This is the front wall of a delivery robot's base; it comes off forward to reach the motor driver. Heights are from the floor, widths from the middle. Side covers end at 197 mm, flush in front. The lid's top is at 238, and its edge lies 130.5 behind the front. Rails at 236 have M4 threads at 168, 116 behind the front. An insulating block behind the wall, held by M5 screws at 79, height 126.5, pushes two 92 × 21 collars through at 102 and 151, and three 13 mm eyes midway, at 0 and 31. A 22 mm receiver sits at 205; a 114 × 26 bumper at 68, with screws at 40 and a central lead. Sonar pairs, 22 mm discs 28 apart, centre on 103, height 177, each held by a 2.9 mm screw at 103, height 169. Two stick-on floor sensors, 26 × 12, each with two eyes 10 apart across the robot, look 45 degrees down from height 130, at 181. Castors need the outer corners open below 120. 300 a year.

So many openings in one flat face suit a laser, and 300 a year pays for no mould. The panel is one sheet of 2 mm 5052, 392 mm wide, which leaves a 1 mm seam to each side cover.

The top folds back 130 mm over the rails, level with the lid, and takes two M4 screws. Two M5 screws go through the wall and the block behind it, so four screws free the panel.

The wall ends at 140 mm near the castors. Only a tongue in the middle runs down to 52 mm, to back the lower collar and the bumper. It narrows from 230 to 116 mm, and its slanted edges are folded back, which stiffens it against knocks on the bumper.

At the lower corners, 30 mm wide tabs are bent to 45 degrees. The floor sensors are stuck behind them and look through 5 mm holes, so their aim comes from the fold and needs no bracket.

Edges are broken before the white powder coat.

The model, in build123d:

```python
"""Nose panel. Draws off forward, and leaves the motor driver in the open.
x runs rearward from the robot's middle, so the front face is at x = -416; y is the width from the middle, z the height from the floor."""

import math
from build123d import *

def sin(angle): return math.sin(math.radians(angle))


def cos(angle): return math.cos(math.radians(angle))


def tan(angle): return math.tan(math.radians(angle))


UP = (0, 0, 1)
REAR = (1, 0, 0)
LEFT = (0, -1, 0)
RIGHT = (0, 1, 0)
SIDES = (-1, 1)
CLEAR = {3: 3.4, 4: 4.5, 5: 5.5, 6: 6.6, 8: 9}
PANEL_HOLE = 22.3
ARM_Y = 180
CASTOR_X = 327
ARM_T = 24
ARM_MID_Y = ARM_Y - ARM_T / 2
STOP_X = (0, CASTOR_X)
HOOD_SCREW_X, NOSE_TOP_SCREW_X, HOOD_SEAM_X = (-190, 90, 295), -300, -286
BASE_L = 416
SEAM_Y = 196
BASE_LOW = 140
BASE_TOP = 238
HOOD_T = 2
RAIL_TOP = BASE_TOP - HOOD_T
TONGUE = (115, 58)
TONGUE_Z = 52
TONGUE_FOLD = 14
HOOD_R = 3
NOSE_SCREW_Y = 79
NOSE_Z = 126.5
SONAR_D = 22
SONAR_GAP = 28
SONAR_SCREW = (0, -8)
SONAR_END = (103, 177)
BAR_GAP = 49
COLLAR = (92, 21, 4.5)
DOCK_EYE_D = 13
DOCK_EYE_X = (-31, 0, 31)
BUMPER_Z = 68
BUMPER_SCREW_Y = 40
DOME_Z = 205
CLIFF_EYE = (5, 10)
CLIFF_TAB = (30, 17)
CLIFF_DIP = 45
CLIFF_DOWN = 10.5
CLIFF_Y, CLIFF_KNEE = SEAM_Y - CLIFF_TAB[0] / 2, BASE_LOW - 2.5


def at(x, y, z, way=UP, x_dir=None):
    """A place whose z points the given way."""
    return Plane((x, y, z), x_dir=x_dir or (RIGHT if abs(way[0]) == 1 else REAR), z_dir=way).location


def shifted(points, by, closed=True):
    """The corners of a line that runs 'by' to the left of the given one, and how it turns at each."""
    spots, out = [Vector(*p[:2]) for p in points], []
    for k, p in enumerate(spots):
        a, b = (p - spots[k - 1]).normalized(), (spots[(k + 1) % len(spots)] - p).normalized()
        a, b = (b if k == 0 and not closed else a), (a if k == len(spots) - 1 and not closed else b)
        left = Vector(-a.Y - b.Y, a.X + b.X) / (1 + a.dot(b))
        out.append((*tuple(p + left * by)[:2], math.copysign(1, a.cross(b).Z)))
    return out


def outline(points, inset=0):
    """A closed sketch through corners (x, y) or (x, y, radius), drawn in by inset."""
    if sum(p[0] * q[1] - q[0] * p[1] for p, q in zip(points, points[1:] + points[:1])) < 0:
        points = points[::-1]
    corners, spans = shifted(points, inset), []
    spots = [Vector(x, y) for x, y, _ in corners]
    for k, p in enumerate(spots):
        a, b = (spots[k - 1] - p).normalized(), (spots[(k + 1) % len(spots)] - p).normalized()
        r, half = points[k][2] - inset * corners[k][2] if len(points[k]) > 2 else 0, a.get_angle(b) / 2
        spans.append((p + a * r / tan(half), p + (a + b).normalized() * (r / sin(half) - r), p + b * r / tan(half)) if r > 0 else (p, None, p))
    with BuildSketch() as sketch:
        with BuildLine():
            for (first, middle, last), following in zip(spans, spans[1:] + spans[:1]):
                if middle is not None:
                    ThreePointArc(first, middle, last)
                if (following[0] - last).length > 1e-6:
                    Line(last, following[0])
        make_face()
    return sketch.sketch


def folded(points, t, r):
    """The section of bent sheet: one face runs through the points, the metal lies to their left, r is the inner radius."""
    other, ends = shifted(points, t, closed=False), (0, len(points) - 1)
    near = [p if k in ends else (*p, r + t * (other[k][2] > 0)) for k, p in enumerate(points)]
    far = [p[:2] if k in ends else (*p[:2], r + t * (p[2] < 0)) for k, p in enumerate(other)]
    return outline(near + far[::-1])


def both_sides(points):
    return [*points, *[(-p[0], *p[1:]) for p in reversed(points)]]


def pegs(d, z0, z1, spots=((0, 0),), mode=Mode.ADD, on=Plane.XY):
    with Locations(*[on.location * Pos(x, y, (z0 + z1) / 2) for x, y in spots]):
        Cylinder(d / 2, abs(z1 - z0), mode=mode)


def holes(d, z0, z1, spots=((0, 0),), on=Plane.XY):
    pegs(d, z0, z1, spots, Mode.SUBTRACT, on)


ACROSS = Plane((0, 0, 0), x_dir=REAR, z_dir=LEFT)  # sketch x, z; its depth runs to -y
NOSE_SCREWS = [(s * NOSE_SCREW_Y, NOSE_Z) for s in SIDES]
HOOD_SCREWS, NOSE_TOP_SCREWS, ROD_SCREWS = ([(x, s * ARM_MID_Y) for s in SIDES for x in row] for row in (HOOD_SCREW_X, [NOSE_TOP_SCREW_X], STOP_X))


def twin(x, y):
    return [(x + s * SONAR_GAP / 2, y) for s in SIDES]


CLIFF_EYES = [(s * CLIFF_EYE[1] / 2, 0) for s in SIDES]


def cliff_tab(end, side):
    """The middle of a sensor's eyes on its tab's outer face: x across, z along the beam."""
    return at(end * BASE_L, side * CLIFF_Y, CLIFF_KNEE, (end, 0, 0), (0, end, 0)) * Rot(CLIFF_DIP, 0, 0) * Pos(0, -CLIFF_DOWN)


def end_wall(section, end):
    """A bent sheet that ends the lower tier, with its tongue, the tabs of two cliff sensors and the holes of two sonars."""
    sonars, x = [(s * SONAR_END[0], SONAR_END[1]) for s in SIDES], end * BASE_L
    tab = [(x - end * CLIFF_TAB[1] * sin(CLIFF_DIP), CLIFF_KNEE - CLIFF_TAB[1] * cos(CLIFF_DIP)), (x, CLIFF_KNEE), (x, BASE_LOW + 1)]
    extrude(ACROSS * folded(section, HOOD_T, HOOD_R), amount=SEAM_Y, both=True)
    extrude(Plane.YZ * outline(both_sides([(SEAM_Y, BASE_TOP + 1), (SEAM_Y, BASE_LOW), (TONGUE[0], BASE_LOW, 6), (TONGUE[1], TONGUE_Z, 6)])), amount=BASE_L, both=True, mode=Mode.INTERSECT)
    for s in SIDES:
        extrude(ACROSS.offset(-s * CLIFF_Y) * folded(tab[::end], HOOD_T, HOOD_R), amount=CLIFF_TAB[0] / 2, both=True)
        holes(CLIFF_EYE[0], -HOOD_T, 0, CLIFF_EYES, Plane(cliff_tab(end, s)))
        low, high = Vector(x, s * TONGUE[1], TONGUE_Z), Vector(x, s * TONGUE[0], BASE_LOW)
        slant = Plane((low + high) / 2, x_dir=(-end, 0, 0), z_dir=(high - low) * (-s * end))  # x into the robot, y out over the tongue's edge
        extrude(slant * folded([(TONGUE_FOLD, HOOD_R + HOOD_T), (0, HOOD_R + HOOD_T), (0, -1)], HOOD_T, HOOD_R), amount=(high - low).length / 2 - 5, both=True)
    holes(SONAR_D + 0.4, -BASE_L, BASE_L, [p for s in sonars for p in twin(*s)], Plane.YZ)
    holes(CLEAR[3], -BASE_L, BASE_L, [(y + SONAR_SCREW[0], z + SONAR_SCREW[1]) for y, z in sonars], Plane.YZ)


with BuildPart() as nose:
    end_wall([(HOOD_SEAM_X, BASE_TOP), (-BASE_L, BASE_TOP), (-BASE_L, TONGUE_Z)], -1)
    holes(CLEAR[4], RAIL_TOP, BASE_TOP, NOSE_TOP_SCREWS)
    holes(CLEAR[5], -BASE_L, 0, NOSE_SCREWS, Plane.YZ)
    holes(PANEL_HOLE, -BASE_L, 0, [(0, DOME_Z)], Plane.YZ)
    holes(DOCK_EYE_D + 0.5, -BASE_L, 0, [(y, NOSE_Z) for y in DOCK_EYE_X], Plane.YZ)
    holes(CLEAR[4], -BASE_L, 0, [(s * BUMPER_SCREW_Y, BUMPER_Z) for s in SIDES], Plane.YZ)
    holes(10, -BASE_L, 0, [(0, BUMPER_Z)], Plane.YZ)
    with BuildSketch(Plane.YZ):
        with Locations(*[(0, NOSE_Z + s * BAR_GAP / 2) for s in SIDES]):
            SlotOverall(COLLAR[0] + 1, COLLAR[1] + 1)
    extrude(amount=-BASE_L, mode=Mode.SUBTRACT)

result = nose.part
```
